This is the member between shoulder and elbow of a robot arm with 3.1 m reach. Put the origin on the shoulder axis, x toward the elbow, y along the axis.

The shoulder reducer's flange meets the arm at y = −50: 340 mm body, twenty M12 screws on a 376 mm circle. The elbow axis is parallel, at x = 1250. Its reducer meets the arm at y = −220: 256 mm body, twenty M10 on a 280 mm circle. Both reducers need oil room behind them. The forearm is centred on y = 0 and folds back past the arm.

A counterbalance pulls with up to 35.5 kN on a 50 mm pin at x = −37.5, z = 237, 40 mm outside a face at y = −205. Crush buffers with M10 studs act on the arm at x = −239, y = −83, with 90 kN either way along z. At each end of the elbow's travel a 38 mm crush buffer on the forearm strikes the arm with 60 kN, at y = −188 and on a line 186 mm from the elbow axis. A 48 mm motor hose must pass from shoulder to elbow.

Static bending reaches 10.8 kN m; the drive peaks at 14.1. Stiffness matters most. Yearly need: 400.

Stiffness decides the material: ductile iron bends less than half as much as aluminium of the same shape. Sand casting gives a closed beam with a cored way for the hose.

The beam bows outward to clear the folding forearm. Midway it is about 296 × 257 mm with 12 mm walls. Its section modulus is near 1 million mm³, so 10.8 kN m gives only about 11 MPa in the plain beam. That leaves room for the hose's exit and a core window.

A 430 mm hub backs the shoulder's screw ring, and a domed head the elbow's; each closes an oil room. Both joint faces look the same way and are milled in one set-up, which keeps the axes parallel.

The stop lug is 40 mm thick and 50 mm wide. With 90 kN acting 24 mm outside the hub it sees about 160 MPa. A separate ear carries the counterbalance's pin, 66 mm deep.

The abutment for the forearm's buffers reaches out to a radius of 220 mm about the elbow axis. Its end faces lie 74 mm beside the centre line of the forearm's lug, so they end √(220² − 74²) = 207 mm out along it, and a buffer's 38 mm head ends at 205 mm. With a radius of only 205 mm they would back 24 mm of the head, which would then crush askew.

CAD program (build123d, mm):

```python
"""Link arm."""

import math
from bisect import bisect
from collections import namedtuple
from functools import cache
from itertools import accumulate, count
from types import SimpleNamespace as Sizes
from build123d import *

LIMITS = dict(A1=(-185, 185), A2=(-146, 0), A3=(-119, 155), A4=(-350, 350), A5=(-125, 125), A6=(-350, 350))
LINK_L = 1250
PITCH = {4: 0.7, 5: 0.8, 6: 1, 8: 1.25, 10: 1.5, 12: 1.75, 16: 2, 20: 2.5, 24: 3}
STOCK = 4
LEAD_IN = 0.8
CENTRE = [(0, 0)]
TOOLING_D = 8


def at_y(y, way=1, x=0, z=0):
    """A plane square to Y that faces `way`; its first axis is X."""
    return Plane((x, y, z), (1, 0, 0), (0, way, 0))


def at_z(z, way=1, x=0, y=0):
    """A plane square to Z that faces `way`; its first axis is X."""
    return Plane((x, y, z), (1, 0, 0), (0, 0, way))


def radial(plane, r, angle, z=0, lean=0):
    """A plane that faces outward from the axis of `plane`, at radius r and height z; its first axis runs against that axis."""
    return Plane(plane.location * Rot(0, 0, angle) * Pos(r, 0, z) * Rot(0, 90 - lean, 0))


def polar(r, angle, about=(0, 0)):
    return about[0] + r * math.cos(math.radians(angle)), about[1] + r * math.sin(math.radians(angle))


def ring(r, count, start=0):
    return [polar(r, start + 360 * k / count) for k in range(count)]


def grid(dx, dy, about=(0, 0)):
    return [(about[0] + i * dx / 2, about[1] + j * dy / 2) for i in ((-1, 1) if dx else (0,)) for j in ((-1, 1) if dy else (0,))]


def rod(plane, d, z0, z1, d1=None):
    """A cylinder, or a cone that ends at d1, along the plane's normal."""
    if d1 is None:
        return Solid.make_cylinder(d / 2, z1 - z0, plane.offset(z0))
    return Solid.make_cone(d / 2, d1 / 2, z1 - z0, plane.offset(z0))


def spun(profile, plane=Plane.XY, blend=0):
    """An (r, z) outline revolved about the plane's normal, its corners rounded by `blend`."""
    face = Face(Wire.make_polygon([(r, 0, z) for r, z in profile]))
    if blend:
        face = face.fillet_2d(blend, [v for v in face.vertices() if v.X > 0.1])
    return plane * Solid.revolve(face, 360, Axis.Z)


def rounded_rectangle(w, h, r):
    """With r half of the lesser side, a slot."""
    centres = [(i * (w / 2 - r), j * (h / 2 - r)) for i, j in ((1, 1), (-1, 1), (-1, -1), (1, -1))]
    arcs = [Edge.make_three_point_arc(*(polar(r, 90 * k + a, centre) for a in (0, 45, 90))) for k, centre in enumerate(centres)]
    return Wire(arcs + [Edge.make_line(a @ 1, b @ 0) for a, b in zip(arcs, arcs[1:] + arcs[:1]) if (a @ 1 - b @ 0).length > 1e-6])


def pad(plane, w, h, r, z0, z1, draft=2):
    """A rounded rectangle that is w x h at z1 and widens toward z0 by the draft."""
    grow = abs(z1 - z0) * math.tan(math.radians(draft))
    return Solid.make_loft([plane.offset(z) * rounded_rectangle(w + 2 * g, h + 2 * g, r + g) for g, z in ((grow, z0), (0, z1))], True)


Cut = namedtuple("Cut", "kind name plane spots size depth above inner", defaults=(0, 0))


def faced(name, plane, d, inner=0, above=STOCK + 1, spots=CENTRE):
    """A round face on the plane; inside `inner` there is no metal."""
    return Cut("face", name, plane, spots, d, 0, above, inner)


def bored(name, plane, d, depth, inner=0, spots=CENTRE):
    """A seat, H7, with its lead-in."""
    return Cut("seat", name, plane, spots, d, depth, 0, inner)


def spotfaced(name, plane, spots, d, depth=0, above=0):
    return Cut("spotface", name, plane, spots, d, depth, above)


def drilled(name, plane, spots, d, depth, above=0, point=0):
    return Cut("drill", name, plane, spots, d, depth, above, point)


def tapped(name, plane, spots, m, depth, pitch=0):
    return Cut("tap", name, plane, spots, m, depth, 0, pitch or PITCH[m])


def pilot_hole(cut):
    """Diameter and full depth of the drill that goes before a tap or a reamer."""
    if cut.kind == "tap":
        return round(cut.size - cut.inner + 0.01, 1), cut.depth + 2 * cut.inner
    return (cut.size - 0.15, cut.depth + 1) if cut.kind == "ream" else (cut.size, cut.depth)


def cutter(cut):
    """What one feature takes away, at the origin."""
    top = cut.above + 0.2
    if cut.kind == "flat":
        return Solid.extrude(Face(rounded_rectangle(*cut.size, cut.inner)), (0, 0, top))
    r = cut.size / 2
    if cut.kind == "groove":
        return rod(Plane.XY, cut.size, -cut.depth, 0)
    wall = [(r + LEAD_IN + top, top), (r, -LEAD_IN)] if cut.kind == "seat" else [(r, top)]
    if cut.kind in ("drill", "tap", "ream"):
        d, deep = pilot_hole(cut)
        step = [(r, -cut.depth), (d / 2, -cut.depth)] if cut.kind != "drill" else []
        point = cut.kind == "drill" and cut.inner or 140
        return spun([(0, top), *wall, *step, (d / 2, -deep), (0, -deep - d / 2 / math.tan(math.radians(point / 2)))])
    return spun([(0, top), *wall, (r, -cut.depth), (0, -cut.depth)])


def machine(cuts):
    """Takes the features, one after another, from the part being built."""
    for cut in cuts:
        tool = cutter(cut)
        add([cut.plane.location * Pos(*spot) * tool for spot in cut.spots], mode=Mode.SUBTRACT)


def named(cuts):
    return {cut.name: cut for cut in cuts}


def section(x, y0, y1, half, n):
    """The outline across X: y0 to y1 along the parting, `half` to each side of it, with draft. n: 2 an ellipse, 6 nearly square."""
    y, wide, edges = (y0 + y1) / 2, (y1 - y0) / 2, []
    for high in (half, -half):
        lean = 0.035 * half * min(n - 2, 1)
        turns = [k * math.pi / 400 for k in range(401)]
        rise = [math.sin(t) ** (2 / n) if 0 < k < 400 else 0 for k, t in enumerate(turns)]
        fine = [Vector(x, y + (wide - lean * r) * math.copysign(abs(math.cos(t)) ** (2 / n), math.cos(t)), high * r) for t, r in zip(turns, rise)]
        run = [0, *accumulate((b - a).length for a, b in zip(fine, fine[1:]))]
        spots = [(bisect(run, s := run[-1] * k / 12) - 1, s) for k in range(1, 12)]
        points = [fine[0], *(fine[i] + (fine[i + 1] - fine[i]) * ((s - run[i]) / (run[i + 1] - run[i])) for i, s in spots), fine[-1]]
        ways = [Vector(0, -lean, way * high).normalized() * (run[-1] / 12) for way in (1, -1)]
        edges.append(Edge.make_spline(points, ways, parameters=list(range(13)), scale=False))
    return Wire(edges)


def even(rows, count):
    """Rows at even steps, on curves that pass through the given ones and never overshoot them."""
    steps = [b[0] - a[0] for a, b in zip(rows, rows[1:])]
    rates = [[(v - u) / h for u, v in zip(a, b)] for a, b, h in zip(rows, rows[1:], steps)]
    slopes = [rates[0], *([2 * p * q / (p + q) if p * q > 0 else 0 for p, q in zip(a, b)] for a, b in zip(rates, rates[1:])), rates[-1]]
    out = []
    for i in range(count):
        s, k = i * sum(steps) / (count - 1), 0
        while k < len(steps) - 1 and s > steps[k]:
            s, k = s - steps[k], k + 1
        t, h = s / steps[k], steps[k]
        out.append([(1 + 2 * t) * (1 - t) ** 2 * a + t * (1 - t) ** 2 * h * p + t * t * (3 - 2 * t) * b + t * t * (t - 1) * h * q
                    for a, b, p, q in zip(rows[k], rows[k + 1], slopes[k], slopes[k + 1])])
    return out


def body(rows, wall=0, at=Plane.XY):
    """A smooth solid along X through rows (x, y0, y1, half, n); with a wall, the room inside it."""
    return Solid.make_loft([at * section(x, y0 + wall, y1 - wall, half - wall, n) for x, y0, y1, half, n in even(rows, 16)])


def block(x0, x1, y0, y1, z0, z1):
    return Solid.make_box(x1 - x0, y1 - y0, z1 - z0, Plane((x0, y0, z0)))


RV1 = Sizes(carrier=400, body=456, flange=524, flange_z=(70, 100), case_z=12, front=40, disc=30, back=25, gear=16, bore=132, face_seal=384,
            pins=44, pin_circle=410, pin=12, throw=3, module=2, sun=63, planet=66, journal=36, post=(160, 21, 40),
            case_m=12, case_holes=ring(246, 16, 11.25), carrier_m=16, carrier_holes=[polar(160, a + b) for a in (30, 150, 270) for b in (-21, -10.5, 0, 10.5, 21)],
            dowels=ring(165, 3, 115), dowel=(16, 40))
RV2 = Sizes(carrier=256, body=340, flange=410, flange_z=(22, 50), case_z=12, front=40, disc=29, back=22, gear=15, bore=56, face_seal=90,
            pins=52, pin_circle=289.15, pin=10, throw=2.2, module=1.25, sun=21, planet=108, journal=30, post=(92, 12, 46),
            case_m=12, case_holes=ring(188, 20, 9), carrier_m=16, carrier_holes=ring(106, 12), dowels=[])
RV3 = Sizes(carrier=196, body=256, flange=304, flange_z=(66, 90), case_z=10, front=36, disc=22, back=18, gear=12, bore=36, face_seal=90,
            pins=60, pin_circle=222, pin=7, throw=1.4, module=1.25, sun=21, planet=75, journal=24, post=(70, 12, 34),
            case_m=10, case_holes=ring(140, 20, 9), carrier_m=12, carrier_holes=ring(73, 18), dowels=ring(87, 3, 30), dowel=(12, 28))
for rv in (RV1, RV2, RV3):
    rv.discs_end = rv.front + 2 * rv.disc + 3
    rv.length = rv.discs_end + rv.back
    rv.crank_r = rv.module * (rv.sun + rv.planet) / 2
PLUG_M, PLUG_PITCH = 16, 1.5  # oil plugs DIN 908 and DIN 906
ZERO = dict(A1=0, A2=-90, A3=90, A4=0, A5=0, A6=0)
GAUGE_M = 8
GAUGE_WALL = 16
GAUGE_GAP = 22
BUFFER_D, BUFFER_M, BUFFER_STUD, BUFFER_HEAD, OVERRUN = 38, 10, 12, 8, 1
Buffer = namedtuple("Buffer", "piece length stroke kn d m stud head", defaults=(BUFFER_D, BUFFER_M, BUFFER_STUD, BUFFER_HEAD))
LONG_BUFFER, SHORT_BUFFER = Buffer("Stop buffer", 75, 45, 90), Buffer("Elbow buffer", 40, 19, 60)
CLAMP_HOLES = grid(22, 0)


def clamp_seats(pads):
    return [tapped(name, plane, CLAMP_HOLES, 8, 16) for name, plane in pads.items()]


def earth_point(plane):
    """A bare face, masked from the paint, with the thread for a cable lug."""
    return [spotfaced("earth face", plane, CENTRE, 20, above=4), tapped("earth screw", plane, CENTRE, 6, 13.5)]


def earth_boss(plane):
    return rod(plane, 26, -18, 3, 16)


def oil_port(name, plane, depth, above=6):
    """A port on a raw boss, with nothing above it, takes a taper plug, which seals in its thread."""
    return [spotfaced(name + " face", plane, CENTRE, 26, above=above)] * bool(above) + [drilled(name + " way", plane, CENTRE, 10, depth), tapped(name, plane, CENTRE, PLUG_M, 15, PLUG_PITCH)]


def gauge_seat(name, plane, wall=GAUGE_WALL):
    """Tapped right through."""
    return tapped(name, plane, CENTRE, GAUGE_M, wall + 3)


def gauge_notch(name, plane, point=0):
    """The conical reference notch, which lies under the feeler with the axis at ZERO."""
    return drilled(name, plane, CENTRE, 6, 0.3, point=point)


def buffer_seats(planes, buffer=LONG_BUFFER):
    return [tapped(f"buffer {k}", plane, CENTRE, buffer.m, buffer.stud + 2.5) for k, plane in enumerate(planes, 1)]


def sector(plane, r0, r1, z0, z1, a0, a1):
    """Part of a ring about the plane's normal."""
    return turned_by(plane, a0) * Solid.revolve(Face(Wire.make_polygon([(r0, 0, z0), (r1, 0, z0), (r1, 0, z1), (r0, 0, z1)])), a1 - a0, Axis.Z)


def lug_way(plane, angle, half):
    return turned_by(plane, angle) * block(0, 500, -half, half, -500, 500)


def turned_by(plane, angle):
    return Plane(plane.location * Rot(0, 0, angle))


A2_FACE = 0
PIVOT_FACE = -205
PIVOT_SEAT = 50
PIVOT_DEPTH = 66
PIVOT_LOCK = 40
LOCK_M = 10
A2_STOP_R, A2_STOP_Y, A2_LUG_W = (220, 258), (-58, -108), 40
A2_GAUGE_ANGLE, A2_GAUGE_Y, A2_NOTCH_R = 122, -72, 216


def pin_seat(plane, boss_r, angle):
    """For a pin of the counterbalance, with the screw whose point stands in the pin's groove."""
    return [bored("pin seat", plane, PIVOT_SEAT, PIVOT_DEPTH), tapped("pin lock", radial(plane, boss_r, angle, -PIVOT_LOCK), CENTRE, LOCK_M, boss_r - PIVOT_SEAT / 2 + 4)]


LINK_WALL = 12
LINK_FACE, LINK_HUB_Y, LINK_HUB_D = A2_FACE - RV2.flange_z[1], -205, 430
A3_FACE = -130
ELBOW_FACE = A3_FACE - RV3.flange_z[1]
LINK_ROWS = [(-130, -300, -70, 140, 4), (0, -372, -66, 194, 4), (120, -406, -92, 202, 4.5), (240, -430, -136, 188, 5), (450, -453, -178, 165, 5),
             (690, -462, -205, 148, 5), (940, -452, -226, 138, 5), (1120, -418, -228, 140, 4.5), (LINK_L, -366, -226, 146, 3.5), (LINK_L + 80, -322, -226, 112, 3)]
CRANK_PIN = polar(240, 99)  # the counterbalance's pin as (x, z); its pull is neutral with the arm upright
EAR_D = 90
A2_BUFFERS = [turned_by(at_z(side * A2_LUG_W / 2, side, -sum(A2_STOP_R) / 2, sum(A2_STOP_Y) / 2), 90) for side in (1, -1)]
A2_NOTCH = radial(at_y(0, -1), A2_NOTCH_R, A2_GAUGE_ANGLE + ZERO["A2"], -A2_GAUGE_Y)
ELBOW_AXIS = at_y(0, 1, LINK_L)
A3_STOP_R, A3_STOP_Y, A3_LUG_W, A3_LUG_ANGLE = (167, 205), (-163, -213), 68, -18
A3_ABUTMENT_R = 220  # beyond the buffers' 205, as its end faces lie beside the lug's centre line and must back the whole head
A3_GAUGE_Y, A3_NOTCH_R = -156, 152
A3_GAUGE = radial(ELBOW_AXIS, A3_NOTCH_R + GAUGE_GAP, 180, A3_GAUGE_Y)
LINK_CLAMPS = {"lower clamp": turned_by(at_y(-468, -1, 165), -90), "upper clamp": turned_by(at_y(-490, -1, 1070), 90),
               "mouth clamp": turned_by(at_y(LINK_HUB_Y - STOCK, -1), 90), "exit clamp": turned_by(at_z(152, 1, 840, -282), -90)}
LINK_EXIT, LINK_WINDOW, LINK_CAP = at_z(0, 1, 680, -335), at_y(-222, 1, 880), (46, 10)
LINK_EARTH = at_y(LINK_HUB_Y - 10, -1, -70, -70)
LINK_SIDES = {330: (-161, -439), 545: (-194, -454), 785: (-219, -456), 1000: (-231, -440)}  # x of each pair of tooling holes, and the beam's inner and outer y there
LINK_HOLES = [spot for x in LINK_SIDES for spot in grid(0, 150, (x, 0))]
LINK_CUTS = named([
    *(drilled(f"tooling holes {k}", at_y(y, way), LINK_HOLES, TOOLING_D, deep) for k, (y, way, deep) in enumerate(((-150, 1, 104), (-464, -1, 56)))),
    faced("shoulder face", at_y(LINK_FACE), LINK_HUB_D + 100, 320),
    bored("shoulder seat", at_y(LINK_FACE), RV2.body, 26, 328),
    tapped("A2 case screws", at_y(LINK_FACE), RV2.case_holes, 12, 26),
    faced("elbow face", at_y(ELBOW_FACE, 1, LINK_L), 312, 210),
    bored("elbow seat", at_y(ELBOW_FACE, 1, LINK_L), RV3.body, 12, 220),
    tapped("A3 case screws", at_y(ELBOW_FACE, 1, LINK_L), RV3.case_holes, 10, 24),
    *buffer_seats(A2_BUFFERS), gauge_notch("A2 notch", A2_NOTCH, 118), gauge_seat("A3 gauge", A3_GAUGE),
    faced("pin face", at_y(PIVOT_FACE, -1, *CRANK_PIN), EAR_D + 4),
    *pin_seat(at_y(PIVOT_FACE, -1, *CRANK_PIN), EAR_D / 2, 120),
    *clamp_seats(LINK_CLAMPS), *earth_point(LINK_EARTH),
    tapped("accessory holes", at_y(-474, -1, 595), grid(156, 0), 8, 12),
    *oil_port("A2 oil filler", at_y(LINK_HUB_Y + 2, -1, -130, 50), 24), *oil_port("A2 oil drain", at_y(LINK_HUB_Y + 2, -1, -130, -50), 24),
    *oil_port("A3 oil filler", at_y(ELBOW_FACE - 112, -1, LINK_L + 95), 64, 18), *oil_port("A3 oil drain", at_y(ELBOW_FACE - 112, -1, LINK_L + 35, -88), 64, 28)])


def link_mouth():
    """What is cut from the beam's lower end, outside the hub: the motor hose goes in here, and the counterbalance's rod passes."""
    return Solid.make_loft([at_y(y, -1) * Wire.make_polygon([(-300, -260), (x - 95, -260), (x + 105, 260), (-300, 260)]) for y, x in ((LINK_HUB_Y - STOCK - 0.5, 5), (-480, 80))], True) - earth_boss(LINK_EARTH)


def link_exit():
    return pad(LINK_EXIT, 150, 72, 34, 90, 185)


@cache
def link_skin():
    r, hub = LINK_HUB_D / 2, at_y(0, -1)
    with BuildPart() as skin:
        add(body(LINK_ROWS))
        add(spun([(0, -LINK_FACE - STOCK), (r - 4, -LINK_FACE - STOCK), (r, 110), (r - 4, 180), (r - 22, -LINK_HUB_Y), (0, -LINK_HUB_Y)], hub))
        elbow = at_y(ELBOW_FACE, -1, LINK_L)
        with BuildSketch(Plane(elbow.origin, (0, 0, 1), (-1, 0, 0))):  # the domed head
            with BuildLine():
                Polyline((0, -134), (0, STOCK), (154, STOCK), (154, -30))
                Spline((154, -30), (142, -88), (92, -122), (0, -134), tangents=((0, -1), (-1, 0)))
            make_face()
        revolve(axis=Axis(elbow.origin, elbow.z_dir))
        add(rod(at_y(0, -1, *CRANK_PIN), EAR_D, 124, STOCK - PIVOT_FACE))  # ear for the counterbalance
        add(block(-A2_STOP_R[1], 10 - r, *A2_STOP_Y[::-1], -A2_LUG_W / 2, A2_LUG_W / 2))  # stop lug
        add(rod(A2_NOTCH, 30, -10, 0, 24))
        low, high = (A3_LUG_ANGLE + limit + side * OVERRUN for limit, side in zip(LIMITS["A3"], (-1, 1)))
        ends = [lug_way(ELBOW_AXIS, a, A3_LUG_W / 2 + SHORT_BUFFER.length) for a in (low, high)]
        add(sector(ELBOW_AXIS, A3_STOP_R[0], A3_ABUTMENT_R, -250, A3_STOP_Y[0], high, low + 360).cut(*ends, pad(A3_GAUGE, 36, 44, 8, -20, 50, 0)))  # one abutment for both ends, notched for the zeroing probe
        add(pad(Plane(A3_GAUGE.location * Pos(34, 0)), 96, 30, 8, -GAUGE_WALL, 0, 0))  # the gauge's ear
        add([rod(plane, 58, -66, 0, 46) for plane in LINK_CLAMPS.values()])
        add([rod(at_y(-474, -1, 595 + dx), 28, -22, 0, 22) for dx, _ in grid(156, 0)])
    return skin.part


@cache
def link_room():
    """The cable way through the beam, with the hose's exit at the back and a core window on the inner side."""
    with BuildPart() as room:
        add(body(LINK_ROWS, LINK_WALL))
        add(block(LINK_L - 10, LINK_L + 200, -500, 0, -200, 200), mode=Mode.SUBTRACT)
        add([rod(at_y(0, -1), LINK_HUB_D - 16, 0, STOCK - LINK_HUB_Y), rod(at_y(ELBOW_FACE, -1, LINK_L), 318, 0, 66, 300)], mode=Mode.SUBTRACT)
        add(rod(at_y(LINK_HUB_Y, -1, 105, 185), 130, -45, 75, 50), mode=Mode.SUBTRACT)  # gusset at the mouth's corner
        add(earth_boss(LINK_EARTH), mode=Mode.SUBTRACT)
        add([link_exit(), rod(LINK_WINDOW, LINK_CAP[0], -38, 22)])
    return room.part


def link_sumps():
    """Oil rooms behind the two reducers."""
    return [spun([(0, -8), (166, -8), (166, 20), (175, 25), (174, 105), (150, 137), (0, 137)], at_y(LINK_FACE, -1)),
            spun([(0, -8), (114, -8), (113, 44), (105, 52), (0, 52)], at_y(ELBOW_FACE, -1, LINK_L))]


with BuildPart() as link:
    add(link_skin())
    add(link_room(), mode=Mode.SUBTRACT)
    add(link_mouth(), mode=Mode.SUBTRACT)
    add(link_sumps(), mode=Mode.SUBTRACT)
    machine(LINK_CUTS.values())

result = link.part
```
